Design the underside of a small indoor quadcopter: feet, battery housing and lower cover in one. Origin on the floor at the centre, +y the tail, mm.

The circuit board's underside is at z 10.2; its hollow sides (radius 14.95) come to 9.65 from centre, its pods (radius 4.45) sit 22 out on the diagonals, all 0.05 proud of the covers. Motors, 6 across, stand there from z 0.95, each with two 0.4 leads rising 45° either side of inward. The cell, 16.5 (x) × 15, up to 0.5 over, hangs under 2 mm of soft foam down to z 1.5 and warms in use. Screws with 2.3 heads go up at 13.5 on the diagonals. The upper cover has lugs reaching 4.72 from each motor axis, outward, z 11 to 11.95. A 7.7-wide switch hangs 1.4 at y 6.3 to 8.9, its knob out to 10.4; lamps sit at 16.6 on the diagonals, and a charge lamp at x -5.1, y 8.5. The front left and rear right motors take clockwise propellers, so mark their feet.

Each foot takes 7.5 N. No side cores; broad walls from 0.9. Yearly need: 100,000.

Everything here must come out of a straight-opening mould, so I use injection-moulded ABS with walls of generally 1 mm, 0.9 mm round the cell.

The tub is 17.1 × 15.8 mm and still takes the largest cell. Its floor is 0.9 mm thick and has no vents: a pin could reach the cell through them, and a pierced cell can burn. That costs little cooling: over the floor's 270 mm² the plastic adds about 19 K/W to the 300 K/W or so from belly to still air.

Each foot is four legs at the corners of a 6.7 mm square. The windows between them let the leads up, and narrow from 3.2 to 2.2 mm so steel shuts on steel at 3°. Ribs at 5.92 mm grip the motor. A channel joins the two inner windows, so the motor's angle need not be exact.

Sprung bars outside the pods hook 0.22 mm over the cover's lugs. They lie clear of the pod wall, so steel from below forms their undersides. Screw heads bear on seats 0.8 mm thick.

The sprue stub, under the belly's middle, stays 0.15 mm off the floor.

The model, in CadQuery:

```python
"""Lower shell."""

import math
import cadquery as cq

motor_reach = 22
arms = {"front left": -45, "front right": -135, "rear right": 135, "rear left": 45}
waist = 9.6  # from the centre to a hollow side
side_r = 15
pod_r = 4.4
pod_blend = 1.5
wall = 1
draft = 1
root_r = 0.4  # inside corners of the shells
board_t = 0.8
board_z = 10.2
seam_z = board_z + board_t
lamp_reach = 16.6
charge_lamp = (-5.1, 8.5)  # behind a window beside the switch
can_bore, can_grip, can_rib_r = 6.1, 5.92, 0.3  # crush ribs in the foot grip the 6 mm can
boss_d = 3
lug_r = 4.72
lug_h = 0.95
lug_play = 0.15
dish_z, dish_edge = 7.9, 1.6
keel_z, keel_r, keel_end = 6.4, 9, 17  # the dish is deeper round the tub
belly_z, tub_corner, tub_edge = 0.5, 2.3, 1.6
tub_l, tub_w, tub_wall, tub_lead_in = 17.1, 15.8, 0.9, 0.5  # inside, it takes a cell that is 0.5 over size
tub_floor = belly_z + tub_wall  # without vents, so that no pin reaches the cell
sprue_d, sprue_stub = 2, 0.35  # in the middle of the belly
foot_w, foot_corner, foot_edge = 6.7, 1.7, 1.5  # four legs at the corners of a rounded square
foot_grip_z, floor_w = 3.4, 4.7
window_w, window_z, toe_r = 3.2, 9.3, 0.7
shut_off = 3  # where steel closes on steel; the windows narrow upward by it
lamp_hole, lamp_sill_z, lamp_window, lamp_flare = 1.2, 9.1, 1.8, 20  # each lamp shines down and out of both sides of its arm
lead_way_r, lead_way_arc, lead_way_z = 3.55, 124, 8.1
loop_in, loop_out, loop_top = 4.5, 5.5, 13.1
loop_z = seam_z + lug_h + lug_play
loop_arc, post_arc, post_in, post_out, post_root_r = 84, 13, 4.7, 5.65, 0.25
seat_d, seat_z, head_bore = 4.5, 9.4, 2.6
screw_reach = 13.5
screw_clear = 1.4
motor_z = 0.95
pip_d = 0.8
dimple_h = 0.1
clockwise = {"front left": True, "front right": False, "rear right": True, "rear left": False}
switch_h = 1.4
switch_notch_w, switch_play = 8.6, 0.15
side_centre = waist + side_r


def turn(angle):
    return cq.Location((0, 0, 0), (0, 0, 1), angle)


def on_arms(tool, reach=0, z=0, names=arms):
    """A tool on each arm, its x pointing outward."""
    places = [turn(arms[name]) * cq.Location((reach, 0, z)) for name in names]
    return cq.Workplane(obj=cq.Compound.makeCompound([solid.moved(place) for place in places for solid in tool.solids().vals()]))


def section(plane, *corners):
    """A closed outline on a plane. A third number rounds its corner; the first corner stays sharp."""
    drawing = cq.Workplane(plane).moveTo(*corners[0])
    for before, (x, y, *radius), after in zip(corners, corners[1:], corners[2:] + corners[:1]):
        if not radius:
            drawing = drawing.lineTo(x, y)
            continue
        r = radius[0]
        corner = cq.Vector(x, y, 0)
        back = (cq.Vector(before[0], before[1], 0) - corner).normalized()
        ahead = (cq.Vector(after[0], after[1], 0) - corner).normalized()
        half = back.getAngle(ahead) / 2
        start = corner + back * (r / math.tan(half))
        middle = corner + (back + ahead).normalized() * (r / math.sin(half) - r)
        end = corner + ahead * (r / math.tan(half))
        drawing = drawing.lineTo(start.x, start.y).threePointArc((middle.x, middle.y), (end.x, end.y))
    return drawing.close()


def turned(*corners, arc=360):
    """A section on XZ, revolved about the z axis."""
    return section("XZ", *corners).revolve(arc, (0, 0, 0), (0, 1, 0))


def rounded_rect(length, width, corner):
    return cq.Sketch().rect(length, width).vertices().fillet(corner)


def join(body, tool, r):
    """Two bodies in one, with the inside corners between them rounded."""

    def on_both(edge):
        middle = cq.Vertex.makeVertex(*edge.positionAt(0.5).toTuple())
        return all(part.val().distance(middle) < 1e-3 for part in (body, tool))

    return body.union(tool).edges().filter(on_both).fillet(r)


def rib_relief(bore, grip, rib_r, count, z, height, taper):
    """A bore less its crush ribs. A round hole of the grip's size leaves a narrow land on each."""
    lean = height * math.tan(math.radians(taper))
    floor = cq.Workplane("XY", origin=(0, 0, z))
    ribs = floor.polarArray(grip / 2 + 0.9 * rib_r, 0, 360, count).circle(rib_r + lean).extrude(height, taper=taper)
    return cq.Workplane("XY", origin=(0, 0, z)).circle(bore / 2 - lean).extrude(height, taper=-taper).cut(ribs)


def outline(inset=0.0):
    """The plan that shells and board share: four hollow sides and four pods."""
    side = cq.Vector(side_centre, 0, 0)
    pod = cq.Vector(motor_reach * math.cos(math.pi / 4), motor_reach * math.sin(math.pi / 4), 0)
    span = pod - side
    along = ((side_r - pod_blend) ** 2 - (pod_r + pod_blend) ** 2 + span.Length ** 2) / (2 * span.Length)
    across = math.sqrt((side_r - pod_blend) ** 2 - along ** 2)
    unit = span.normalized()
    blend = side + unit * along + cq.Vector(-unit.y, unit.x, 0) * across  # centre of the arc between side and pod

    side_end = side + (blend - side).normalized() * (side_r + inset)
    pod_end = pod + (blend - pod).normalized() * (pod_r - inset)
    blend_middle = blend + (side_end + pod_end - blend * 2).normalized() * (pod_blend + inset)
    pod_tip = pod + pod.normalized() * (pod_r - inset)

    def across_arm(point):
        return cq.Vector(point.y, point.x, 0)

    arc = cq.Edge.makeThreePointArc
    quarter = [
        arc(cq.Vector(side_end.x, -side_end.y, 0), cq.Vector(waist - inset, 0, 0), side_end),
        arc(side_end, blend_middle, pod_end),
        arc(pod_end, pod_tip, across_arm(pod_end)),
        arc(across_arm(pod_end), across_arm(blend_middle), across_arm(side_end)),
    ]
    return cq.Wire.assembleEdges([edge.moved(turn(angle)) for angle in (0, 90, 180, 270) for edge in quarter])


def clip_loops():
    """At each pod's outer corner two posts carry a curved bar: the bumper, and the catch for the canopy's lug."""
    land_z, mouth = loop_z + 0.25, (lug_r + 0.18, loop_top)
    post = turned((pod_r - 0.45, board_z), (pod_r - 0.45, board_z - 1.1), (post_out - 0.03, board_z - 1.1, 1), (post_out, board_z), (post_out - 0.03, loop_top, 0.4),
                  mouth, (post_in + 0.02, land_z + 0.3), (post_in, board_z, post_root_r), arc=post_arc)
    bar = turned((loop_in, loop_z), (loop_out, loop_z), (loop_out - 0.02, loop_top, 0.35), mouth, (loop_in, land_z), arc=loop_arc - 2 * post_arc)
    loop = (
        post.rotate((0, 0, 0), (0, 0, 1), -loop_arc / 2)
        .union(bar.rotate((0, 0, 0), (0, 0, 1), post_arc - loop_arc / 2))
        .union(post.rotate((0, 0, 0), (0, 0, 1), loop_arc / 2 - post_arc))
    )
    return on_arms(loop, motor_reach)


def dish(inset):
    """The lower shell's body under the board: the arms sweep down toward the tub."""
    depth = board_z - keel_z + 1
    top = outline(inset).moved(cq.Location((0, 0, board_z)))
    bottom = outline(inset + depth * math.tan(math.radians(draft))).moved(cq.Location((0, 0, board_z - depth)))
    below = (
        cq.Workplane("XZ")
        .moveTo(0, 0)
        .lineTo(0, keel_z + inset)
        .lineTo(keel_r, keel_z + inset)
        .spline([(keel_end, dish_z + inset)], tangents=[(1, 0), (1, 0)], includeCurrent=True)
        .lineTo(2 * motor_reach, dish_z + inset)
        .lineTo(2 * motor_reach, 0)
        .close()
        .revolve(360, (0, 0, 0), (0, 1, 0))
    )
    body = cq.Workplane(obj=cq.Solid.makeLoft([top, bottom])).cut(below)
    sides = body.faces().filter(lambda f: f.BoundingBox().zmax > board_z - 0.5)
    return sides.edges().filter(lambda e: e.BoundingBox().zmax < board_z - 0.5).fillet(dish_edge - inset)


def shell_skin():
    foot_lean = (board_z - 1) * math.tan(math.radians(0.6))
    foot_floor = foot_w + 0.2 - 2 * foot_lean
    foot = (
        cq.Workplane("XY")
        .placeSketch(rounded_rect(foot_floor, foot_floor, foot_corner + 0.1 - foot_lean))
        .extrude(board_z - 1, taper=-0.6)
        .faces("<Z").edges().fillet(foot_edge)
        .rotate((0, 0, 0), (0, 0, 1), 45)
    )
    sprue = cq.Solid.makeCone(sprue_d / 2 - sprue_stub * math.tan(math.radians(shut_off)), sprue_d / 2, sprue_stub, cq.Vector(0, 0, belly_z - sprue_stub))
    tub = (
        cq.Workplane("XY", origin=(0, 0, belly_z))
        .placeSketch(rounded_rect(tub_l + 2 * tub_wall, tub_w + 2 * tub_wall, tub_corner))
        .extrude(board_z - belly_z - 1, taper=-draft / 2)
        .faces("<Z").edges().fillet(tub_edge)
        .union(cq.Workplane(obj=sprue))
    )
    skin = join(dish(0), tub, root_r)
    skin = join(skin, on_arms(foot, motor_reach), root_r)
    pip = cq.Workplane(obj=cq.Solid.makeCone(pip_d / 2 + dimple_h, pip_d / 2, dimple_h))
    return skin.cut(on_arms(pip, motor_reach, names=[name for name in arms if clockwise[name]]))


def shell_room():
    """The hollow of the lower shell: dish, cell tub, motor cups with their lead ways, lamp windows and switch notch, less the screw seats."""
    cup = turned((0, motor_z), (can_grip / 2 - 0.025, motor_z, root_r / 2), (can_grip / 2, foot_grip_z), (can_bore / 2 + 0.02, foot_grip_z + 1), (can_bore / 2 + 0.08, board_z), (0, board_z))
    relief_z = motor_z + root_r / 2
    cup = cup.union(rib_relief(can_bore, can_grip, can_rib_r, 4, relief_z, foot_grip_z + 1 - relief_z, 0.55))

    # open from one inner window to the other; the gable of the leg between them parts the leads
    gable = section("YZ", (-window_w / 2, lead_way_z), (window_w / 2, lead_way_z), (0, dish_z + wall - 0.05)).extrude(-pod_r)
    lead_way = (
        turned((0, lead_way_z), (lead_way_r, lead_way_z), (lead_way_r + 0.03, board_z - 0.3), (lead_way_r + 0.13, board_z), (0, board_z), arc=lead_way_arc)
        .rotate((0, 0, 0), (0, 0, 1), 180 - lead_way_arc / 2)
        .cut(gable)
    )

    flared = lamp_window / 2 + 2 * math.tan(math.radians(lamp_flare))
    lamp_side = (
        cq.Workplane("XY", origin=(0, 0, lamp_sill_z))
        .polyline([(-lamp_window / 2, 1), (lamp_window / 2, 1), (flared, 3), (-flared, 3)])
        .close()
        .extrude(board_z - lamp_sill_z, taper=-draft)
    )
    lamp_windows = lamp_side.union(lamp_side.rotate((0, 0, 0), (0, 0, 1), 180))

    tub = (
        cq.Workplane("XY", origin=(0, 0, tub_floor))
        .placeSketch(rounded_rect(tub_l, tub_w, tub_corner - wall))
        .extrude(board_z - tub_floor, taper=-draft / 2)
        .faces("<Z").edges().fillet(tub_edge - wall)
    )
    tub_mouth = (
        cq.Workplane("XY", origin=(0, 0, keel_z + wall - 2 * tub_lead_in))
        .placeSketch(
            rounded_rect(tub_l - 0.1, tub_w, tub_corner - wall),
            rounded_rect(tub_l - 0.1, tub_w + 2 * tub_lead_in, tub_corner - wall).moved(cq.Location((0, 0, 3 * tub_lead_in))),
        )
        .loft()
    )
    seat = turned((0, keel_z), (seat_d / 2 + 0.05, keel_z), (seat_d / 2, board_z - 0.6), (boss_d / 2, board_z), (0, board_z))
    switch_notch = (
        cq.Workplane("XY", origin=(0, waist - 0.5, board_z - switch_h - switch_play))
        .rect(switch_notch_w, 3)
        .extrude(switch_h + switch_play, taper=-draft)
    )
    charge_window = (
        cq.Workplane("XY", origin=(*charge_lamp, lamp_sill_z))
        .rect(lamp_window, 3, centered=(True, False))
        .extrude(board_z - lamp_sill_z, taper=-draft)
    )
    return (
        dish(wall)
        .union(tub_mouth)
        .union(on_arms(lamp_windows, lamp_reach))
        .cut(on_arms(seat, screw_reach))
        .union(tub)
        .union(on_arms(cup, motor_reach))
        .union(on_arms(lead_way, motor_reach))
        .union(switch_notch)
        .union(charge_window)
    )


def shell_openings():
    """All that opens the lower shell from below: the feet's windows, screw holes and lamp holes."""
    lean = window_z * math.tan(math.radians(shut_off))
    reach = section("XZ", (floor_w / 2, 0), (lead_way_r + 0.15, 0), (lead_way_r + 0.02, window_z), (floor_w / 2 + lean, window_z)).extrude(foot_w, both=True)
    window = (
        section("YZ", (-foot_w / 2, -0.2), (foot_w / 2, -0.2), (foot_w / 2, 0), (window_w / 2, 0, toe_r), (window_w / 2 - lean, window_z, root_r),
                (lean - window_w / 2, window_z, root_r), (-window_w / 2, 0, toe_r), (-foot_w / 2, 0))
        .extrude(foot_w)
        .intersect(reach)
    )
    windows = cq.Workplane(obj=cq.Compound.makeCompound([window.val().moved(turn(angle)) for angle in (45, 135, 225, 315)]))
    screw_hole = turned((0, keel_z), (head_bore / 2 + 0.04, keel_z), (head_bore / 2, seat_z), (screw_clear / 2 + 0.02, seat_z), (screw_clear / 2, board_z), (0, board_z))
    lamp = cq.Workplane(obj=cq.Solid.makeCone(lamp_hole / 2, lamp_hole / 2 - 0.03, wall + 0.4))
    return (
        on_arms(windows, motor_reach)
        .union(on_arms(screw_hole, screw_reach))
        .union(on_arms(lamp, lamp_reach, dish_z - 0.2))
    )


result = shell_skin().union(clip_loops()).cut(shell_room()).cut(shell_openings())
```
